A cover is wanted for the waterjet on each leg of a rescue craft: it takes knocks and sun, carries the leg's round shape aft, and lets sea water flood in to cool the motor and drain out again ashore. From the front face of the motor's flange, aft positive, the flange is 122.2 mm across and 12 mm thick, with eight evenly spaced radial M3 threads at 7.5 mm, one of them at the top; the leg ahead is 128 mm across. Behind the flange, everything but the grating stays within 52 mm radius to 215 mm and 43 mm to 269 mm; the nozzle, 60 mm across at 273 mm, continues out of the stern. The intake's grating faces down, 67 mm wide from 80 to 215 mm, and must stay open and removable. We fit 2,000 a year.

ASA keeps its colour in the sun and needs no paint. The cover is 275 mm long with a 2.5 mm wall and narrows from 128 to 103 mm, so it continues the leg's line and the mould's core draws out forward.

A window of 72 × 140 mm below clears the grating all round, so that it comes off without the cover. It is formed by a slide, and it is also where the water floods in. The end wall has a 62 mm hole round the nozzle and four 6 mm drain holes.

The front slips over the flange with about 0.3 mm to spare. M3 countersunk heads would leave only 0.8 mm of a 2.5 mm wall, so eight pads raise the surface by 0.8 mm and leave about 1.7 mm under each head. The screw holes are radial and would each need a slide, so they are drilled in a jig.

CAD program (FreeCAD, mm):

```python
"""Shroud. Floods through the intake window, and drains round the nozzle.

z runs aft and y points up; z = 0 is the leg's end, 5 mm ahead of the flange's front face, with a joint ring between them.
"""

import math
import FreeCAD as App
import Part
from FreeCAD import Vector

LEG_R = 64
RING_T = 5
SHROUD_END, SHROUD_MID_R, SHROUD_END_R, SHROUD_CORNER, SHROUD_WALL = 280, 60, 51.5, 7, 2.5
SHROUD_PADS, SHROUD_PAD = 8, (17, 22, 0.8)  # their number; width, length and height
WINDOW_W, WINDOW_FROM, WINDOW_TO = 72, 82, 222
MOUTH_R = 52
FLANGE_Z = RING_T
RIM_SCREW_Z = FLANGE_Z + 7.5                # flush screws in the pads hold the shroud
M3_HOLE_D, COUNTERSINK_D = 3.4, 6.72        # for ISO 10642 M3
ORIGIN, AXIS = Vector(0, 0, 0), Vector(0, 0, 1)


def sin(degrees):
    return math.sin(math.radians(degrees))


def cos(degrees):
    return math.cos(math.radians(degrees))


def tan(degrees):
    return math.tan(math.radians(degrees))


def polar(radius, degrees):
    return radius * cos(degrees), radius * sin(degrees)


def ring_of(radius, count, start=0):
    return [polar(radius, start + 360 * k / count) for k in range(count)]


def drafted(diameter, height, draft=1):
    """A round boss or hole that narrows away from its foot, upward."""
    return Part.makeCone(diameter / 2, diameter / 2 - height * tan(draft), height)


RIM_ANGLES = [360 * k / SHROUD_PADS for k in range(SHROUD_PADS)]


def shroud_body(inset, start=FLANGE_Z):
    """The shroud as a solid, so far inside its outer surface."""
    end = Vector(SHROUD_END_R - inset, 0, SHROUD_END - inset)
    foot = Vector(LEG_R - inset, 0, start)
    middle = Vector(SHROUD_MID_R - inset, 0, SHROUD_END / 2)
    side = Part.Circle(foot, middle, end)

    # the rounded corner touches the side's arc and the flat end
    corner = SHROUD_CORNER - inset
    z = end.z - corner
    x = side.Center.x + math.sqrt((side.Radius - corner) ** 2 - (z - side.Center.z) ** 2)
    centre = Vector(x, 0, z)
    outward = (centre - side.Center).normalize()
    on_side = centre + outward * corner
    on_corner = centre + (outward + AXIS).normalize() * corner
    on_end = centre + AXIS * corner

    section = Part.Wire([
        Part.Arc(foot, middle, on_side).toShape(),
        Part.Arc(on_side, on_corner, on_end).toShape(),
        Part.makeLine(on_end, Vector(0, 0, end.z)),
        Part.makeLine(Vector(0, 0, end.z), Vector(0, 0, start)),
        Part.makeLine(Vector(0, 0, start), foot),
    ])
    return Part.Face(section).revolve(ORIGIN, AXIS, 360)


PAD_TOP_R, SHROUD_HOLE_R, DRAINS, DRAIN_D = LEG_R + SHROUD_PAD[2], 31, ring_of(39, 4), 6


def window_outline(grow, y):
    """The window's rounded rectangle at a height y, grown all round."""
    corner = 2.5
    right, low, high = WINDOW_W / 2 - corner, WINDOW_FROM + corner, WINDOW_TO - corner
    arcs = []
    for x, z, start in [(right, high, 0), (-right, high, 90), (-right, low, 180), (right, low, 270)]:
        offsets = [polar(corner + grow, start + turn) for turn in (0, 45, 90)]
        arcs.append([Vector(x + dx, y, z + dz) for dx, dz in offsets])
    edges = []
    for arc, following in zip(arcs, arcs[1:] + arcs[:1]):
        edges += [Part.Arc(*arc).toShape(), Part.makeLine(arc[2], following[0])]
    return Part.Wire(edges)


def shroud_window():
    """The intake's window, drafted for a slide that draws downward."""
    depth = LEG_R + 10
    return Part.makeLoft([window_outline(0, -MOUTH_R / 2),
                          window_outline(depth * tan(1), -MOUTH_R / 2 - depth)], True, True)


def shroud_pad():
    """The pad at angle 0."""
    width, length, _ = SHROUD_PAD
    x, top = LEG_R - 3, FLANGE_Z + length
    half, half_top = width / 2, width / 2 - length / tan(88)
    outline = Part.makePolygon([
        Vector(x, -half, FLANGE_Z), Vector(x, half, FLANGE_Z),
        Vector(x, half_top, top), Vector(x, -half_top, top), Vector(x, -half, FLANGE_Z),
    ])
    pad = Part.Face(outline).extrude(Vector(6, 0, 0))
    corners = [e for e in pad.Edges if e.BoundBox.ZMin > top - 0.01 and e.BoundBox.YLength < 0.01]
    pad = pad.makeFillet(5, corners)
    # turned to keep the cone's seam off the pad
    limit = drafted(2 * PAD_TOP_R + 0.1, length + 1, 0.7).rotated(ORIGIN, AXIS, 180)
    return pad.common(limit.translated(Vector(0, 0, FLANGE_Z)))


def shroud_moulding():
    outside, room, window = shroud_body(0), shroud_body(SHROUD_WALL), shroud_window()
    pad = shroud_pad()
    pads = [pad.rotated(ORIGIN, AXIS, angle) for angle in RIM_ANGLES]
    shroud = outside.multiFuse(pads).removeSplitter()
    shroud = shroud.cut(room).cut(window)
    z = SHROUD_END - SHROUD_WALL
    shroud = shroud.cut(Part.makeCylinder(SHROUD_HOLE_R, SHROUD_WALL, Vector(0, 0, z)))
    for x, y in DRAINS:
        shroud = shroud.cut(Part.makeCylinder(DRAIN_D / 2, SHROUD_WALL, Vector(x, y, z)))
    return shroud


shroud = shroud_moulding()
place, inward = Vector(PAD_TOP_R, 0, RIM_SCREW_Z), Vector(-1, 0, 0)
hole = Part.makeCylinder(M3_HOLE_D / 2, 6, place, inward)
countersink = Part.makeCone(COUNTERSINK_D / 2, 0, COUNTERSINK_D / 2, place, inward)
screw = hole.fuse(countersink)
for angle in RIM_ANGLES:
    shroud = shroud.cut(screw.rotated(ORIGIN, AXIS, angle))

result = shroud
Part.show(result)
```
